- Housing of a removable drive unit: gears inside, a turning ring on top, a camera column above.
- Datum: underside z = 0, vertical axis.
- It stands in a well whose ribs centre it at radius 56.25 mm. Two opposite ledges, undersides at 3.25 mm and inner radius 56.5 mm, hold it after a 22° twist to stops. One side has room to radius 60 mm, the other to 58.5 mm; it must enter one way only.
- Ring: bore 37.5 mm, running on a washer of radius 38.4 to 42.2 mm with its top at z = 54. Its skirt starts at radius 53.2 mm.
- Column foot at z = 68.5, screwed at radius 13.8 mm; a cable plug of 13.8 × 4.1 mm passes through the middle.
- Output shaft 30 mm off axis, in an 8 × 5 mm bush with its top at z = 54.8.
- Gear axle of 3 mm, 24 mm from the output shaft; its upper end, at z = 51, is held under the deck.
- Two slotted sensors read flags on the ring at radius 47 mm. Their board is screwed against the deck from below, and they reach up through the deck to z = 56.9.
- Closing plate and gear frame are screwed on at z = 43.5.
- Loads: 25 N down, 2 N m of hand twist. Spills from above.
- 30,000 a year.

Nearly every neighbour takes its position from this piece, so I keep the features in one injection moulding of ABS, open below and parted at that end. The wall is 2 mm with 1° of draft.

Two lugs, 3 mm high, pass under the ledges. They reach 59.5 and 58.3 mm, so the longer one fits one side only. 

A groove 0.5 mm deep in the deck holds the washer, and a post of 37 mm gives the ring 0.25 mm of play a side. The post is hollow, with three screw bosses inside and an 18 mm hole through the deck for the cable plug. A rib 3 mm high stands just inside the ring's skirt, so a spill has to climb before it gets in.

Under the deck, bosses hang to 43.5 mm for frame and plate. The bush sits in a shouldered seat in the deck itself, which ties the shaft's distance to the ring's post.

The model, in CadQuery:

```python
"""Drum."""

from math import cos, radians, sin, tan
import cadquery as cq


def polar(radius, angle):
    return radius * cos(radians(angle)), radius * sin(radians(angle))


WALL = 2.0
DRAFT = 1.0
FINE_DRAFT = 0.6  # ribs, bosses and bores
LARGE, SMALL = 2.9, 2.2  # thread-forming screws for housings and for boards
PILOT = {LARGE: 2.3, SMALL: 1.75}
BOSS = {LARGE: 6.4, SMALL: 4.8}
DRUM_R = 56
DECK_Z = 53.5
DECK_UNDER = DECK_Z - WALL
LUGS = {0: 59.5, 180: 58.3}
LUG_SPAN = 16
LUG_TRAIL = -8
LUG_H = 3
SPIGOT_R, SPIGOT_TOP, CABLE_HOLE_D = 18.5, 68.5, 18  # the head harness's plug passes the hole
WASHER_R = (38.4, 42.2)
WASHER_SINK = 0.5
BOSS_Z = 43.5
BASE_SCREWS = [polar(46, a) for a in (0, 90, 180, 270)]
NECK_SCREWS = [polar(13.8, a) for a in (90, 210, 330)]
FLAG_R = 47
SENSOR_ANGLE = 225
SENSOR_BOARD_R = 36.8
SENSOR_SCREWS = ((-9.3, 7), (-9.3, -7))
BOARD_T = 1.2
RING_M, RING_TEETH, PINION_TEETH = 1, 75, 15
TRAIN_M = 0.8
WHEEL_TEETH = 48
SPUR_TEETH = 12
OUTPUT_ANGLE = -40
OUTPUT = polar(RING_M * (RING_TEETH - PINION_TEETH) / 2, OUTPUT_ANGLE)
AXLE = (OUTPUT[0], OUTPUT[1] + TRAIN_M * (WHEEL_TEETH + SPUR_TEETH) / 2)
WORM_Z = 36.5
WORM_WHEEL_W = 5
SPUR_W = 8
WHEEL_Z = 40.5
WHEEL_W = 6
PINION_Z = 55
AXLE_D, AXLE_L, AXLE_Z = 3, 22, 29
JOURNAL_D = 5
PIVOT_D = 4
BUSH_L, BUSH_WALL, BUSH_GRIP, END_PLAY = {PIVOT_D: 3, JOURNAL_D: 5}, 1.5, 0.08, 0.2  # ISO 2795
FRAME_SCREWS = ((38, 25.5), (13, -43), (-3, -12))


def slope(length, angle=DRAFT):
    return abs(length) * tan(radians(angle))


def peg(d, z0, z1, at=((0, 0),), draft=FINE_DRAFT):
    """Round features, d across at z0, that narrow by their draft toward z1."""
    height = abs(z1 - z0)
    base, up = cq.Vector(0, 0, z0), cq.Vector(0, 0, 1 if z1 > z0 else -1)
    if draft:
        solid = cq.Solid.makeCone(d / 2, d / 2 - slope(height, draft), height, base, up)
    else:
        solid = cq.Solid.makeCylinder(d / 2, height, base, up)
    return cq.Workplane("XY").newObject([solid.moved(cq.Location((x, y, 0))) for x, y in at])


def hole(d, z0, z1, at=((0, 0),), draft=0, lead=0):
    """Holes from a mouth at z0 to z1, with a lead-in chamfer."""
    tool = peg(d, z0, z1, at, draft)
    if lead:
        tool = tool.add(peg(d + 2 * lead, z0, z0 + (lead + 0.1) * (1 if z1 > z0 else -1), at, 45))
    return tool


def pilots(screw, mouth, floor, at):
    """Pilot holes for thread-forming screws; the deep ones taper about their size."""
    draft = FINE_DRAFT * (abs(floor - mouth) > 9)
    return hole(PILOT[screw] + slope(floor - mouth, draft), mouth, floor, at, draft, 0.3)


def bush_seat(bore, top, bottom):
    """A seat with a shoulder for one of the output shaft's bushes."""
    seat = hole(bore + 2 * BUSH_WALL - BUSH_GRIP, top, top - BUSH_L[bore], [OUTPUT], lead=0.3)
    return seat.add(hole(bore + 1.2, top - BUSH_L[bore], bottom, [OUTPUT], -2))


def lathe(corners, start=0, span=360):
    """Revolves an (r, z) outline about the z axis."""
    return (
        cq.Workplane("XZ")
        .polyline(corners)
        .close()
        .revolve(span, (0, 0, 0), (0, 1, 0))
        .rotate((0, 0, 0), (0, 0, 1), start)
    )


def band(r0, r1, z0, z1, start=0, span=360, draft=0):
    """A ring or a sector of one, which thins by its draft from z0 to z1."""
    lean = slope(z1 - z0, draft)
    return lathe([(r0, z0), (r1, z0), (r1 - lean, z1), (r0 + lean, z1)], start, span)


SENSOR_PLACE = cq.Location((0, 0, 0), (0, 0, 1), SENSOR_ANGLE) * cq.Location(
    (SENSOR_BOARD_R, 0, DECK_UNDER - BOARD_T)
)
SENSOR_BOSSES = [(SENSOR_PLACE * cq.Location((x, y, 0))).toTuple()[0][:2] for x, y in SENSOR_SCREWS]

drum = (
    peg(2 * DRUM_R, 0, DECK_Z, draft=DRAFT)
    .edges(">Z")
    .fillet(0.8)
    .cut(hole(2 * (DRUM_R - WALL), 0, DECK_UNDER, draft=DRAFT, lead=0.4))
)
for angle, tip in LUGS.items():
    lug = [(DRUM_R - 1, 0), (tip, 0), (tip, LUG_H - 0.6), (tip - 0.6, LUG_H), (DRUM_R - 1, LUG_H)]
    drum = drum.union(lathe(lug, angle + LUG_TRAIL, LUG_SPAN))

# Deck: labyrinth rib, washer groove and the fixed centre post
drum = (
    drum.union(band(51.1, 52.6, DECK_Z, DECK_Z + 3, draft=DRAFT))
    .cut(band(WASHER_R[0] - 0.2, WASHER_R[1] + 0.2, DECK_Z - WASHER_SINK, DECK_Z))
    .union(peg(2 * SPIGOT_R, DECK_Z, SPIGOT_TOP))
    .edges(">Z")
    .chamfer(0.4)
    .cut(hole(2 * SPIGOT_R - 3.4, SPIGOT_TOP, DECK_Z, draft=FINE_DRAFT))
    .union(peg(BOSS[LARGE] - 0.2, SPIGOT_TOP, DECK_Z, NECK_SCREWS, -FINE_DRAFT))
    .cut(pilots(LARGE, SPIGOT_TOP, DECK_Z, NECK_SCREWS))
    .cut(hole(CABLE_HOLE_D, DECK_Z, DECK_UNDER, lead=0.5))
)

# Bearings of the gear train, screw bosses and the sensors' window
spur_top = WORM_Z + WORM_WHEEL_W / 2 + SPUR_W + 0.3
deck_screws = [*BASE_SCREWS, *FRAME_SCREWS]
drum = (
    drum.union(peg(JOURNAL_D + 2 * (BUSH_WALL + WALL), DECK_UNDER, WHEEL_Z + WHEEL_W + END_PLAY, [OUTPUT], 5))
    .union(peg(JOURNAL_D + 2 * (BUSH_WALL + WALL), DECK_Z, PINION_Z - END_PLAY, [OUTPUT]))
    .cut(bush_seat(JOURNAL_D, PINION_Z - END_PLAY, WHEEL_Z + WHEEL_W))
    .union(peg(AXLE_D + 3.6, DECK_UNDER, spur_top, [AXLE]))
    .cut(hole(AXLE_D + 0.1, spur_top, AXLE_Z + AXLE_L + 0.3, [AXLE], lead=0.4))
    .union(peg(BOSS[LARGE], BOSS_Z, DECK_UNDER, deck_screws, -FINE_DRAFT))
    .cut(pilots(LARGE, BOSS_Z, DECK_UNDER + 0.5, deck_screws))
    .union(peg(BOSS[SMALL], DECK_Z, DECK_Z + 5.2, SENSOR_BOSSES))
    .cut(pilots(SMALL, DECK_UNDER, DECK_Z + 4, SENSOR_BOSSES))
    .cut(band(FLAG_R - 3.6, FLAG_R + 3.7, DECK_UNDER, DECK_Z, SENSOR_ANGLE - 9, 18))
)

result = drum
```
